Design the stopper for the closed end of a small air bellows on a rehabilitation glove. There are five in each glove, 100 a year.

- The bellows' neck is soft plastic with a bore of 8.6 mm and a 0.4 mm wall. From its mouth inward it has a bell 11 mm across for 1.8 mm, then about 3 mm of plain neck, 5 mm in all.
- Neck and stopper are shut in a split mount. Its chamber is 11.6 mm across and ends 7 mm from the mount's bellows face, where the neck begins. Over the first 3 mm from that face the mount has a land 9.6 mm across, which squeezes the neck on to the stopper.
- The bellows is moulded with a curl, which must stay toward the finger. The mount offers a flat saddle 4.7 mm from the axis on the finger's side, between 5.2 and 7 mm from the same face.
- It must seal dry from -80 to 130 kPa, and come out again when the bellows is changed.

A dry seal on a soft neck needs stretch, so the spigot's two barbs are 9.0 mm across for the 8.6 mm bore, which stretches it by about 5%. Over the barbs the neck is then 9.0 + 2 × 0.4 = 9.8 mm across, and the mount's 9.6 mm land presses it on by 0.1 mm all round. Both barbs end within 2.8 mm of the nose, so they lie under the land. They have 0.4 mm lands and stand on an 8.4 mm stem, and the nose tapers to 7.6 mm so that the neck starts easily.

The neck stops on a collar 11.2 mm across, 5 mm from the nose. The collar ends at 6.8 mm, which leaves 0.2 mm in the chamber, both round it and behind it. A flat at 4.6 mm from the axis lies on the mount's saddle with 0.1 mm of play and keeps the plug, and with it the gripped bellows, from turning. The barbs reach only 4.5 mm, so the flat doesn't cut the seal.

At 130 kPa the air pushes on the bore with 0.13 × 58 = 7.6 N, which is little. The plug is therefore hollow, with a wall of 1.2 mm, 0.8 at the nose, and a 1.8 mm floor. Resin printing gives such fine barbs a smooth surface.

CAD program (build123d, mm):

```python
"""Tip plug."""

from build123d import *

NECK_L = 5
TIP_EDGE = 0.4
CHAMBER_D = 11.6
CHAMBER_END = 7
SPIGOT_D, AIR_BORE, COLLAR_PLAY = 9, 6, 0.2  # the spigot is 0.4 larger than the neck's bore, which is cut to size after blowing, and seals dry
KEY_Z = 4.6  # a flat on each nipple's collar lies on a saddle in the base, and keeps the bellows' curl toward the finger
RIDGES, RIDGE_PITCH, RIDGE_LAND, RIDGE_ROOT_D = 2, 1.4, 0.4, 8.4  # barbs on the spigot bite into the neck


def along_x(*profile):
    """A round part from its half section, as (x, radius)."""
    with BuildPart() as part:
        with BuildSketch():
            Polygon(*profile, align=None)
        revolve(axis=Axis.X)
    return part.part


COLLAR_R, COLLAR_END = CHAMBER_D / 2 - COLLAR_PLAY, CHAMBER_END - COLLAR_PLAY


def spigot():
    """Its half section, from the bore at the mount's face over the barbs to the collar that the neck stops on."""
    ridge = [(RIDGE_PITCH - RIDGE_LAND, SPIGOT_D / 2), (RIDGE_PITCH, SPIGOT_D / 2), (RIDGE_PITCH, RIDGE_ROOT_D / 2)]
    barbs = [(k * RIDGE_PITCH + x, r) for k in range(RIDGES) for x, r in ridge]
    return [(0, AIR_BORE / 2), (0, RIDGE_ROOT_D / 2 - TIP_EDGE), *barbs, (NECK_L, RIDGE_ROOT_D / 2), (NECK_L, COLLAR_R)]


def nipple(*profile):
    body = along_x(*profile)
    with BuildPart() as part:
        add(body)
        split(bisect_by=Plane.XY.offset(KEY_Z), keep=Keep.BOTTOM)
    return part.part


result = nipple((NECK_L, AIR_BORE / 2), (NECK_L, 0), (COLLAR_END, 0), (COLLAR_END, COLLAR_R), *spigot()[::-1])
```
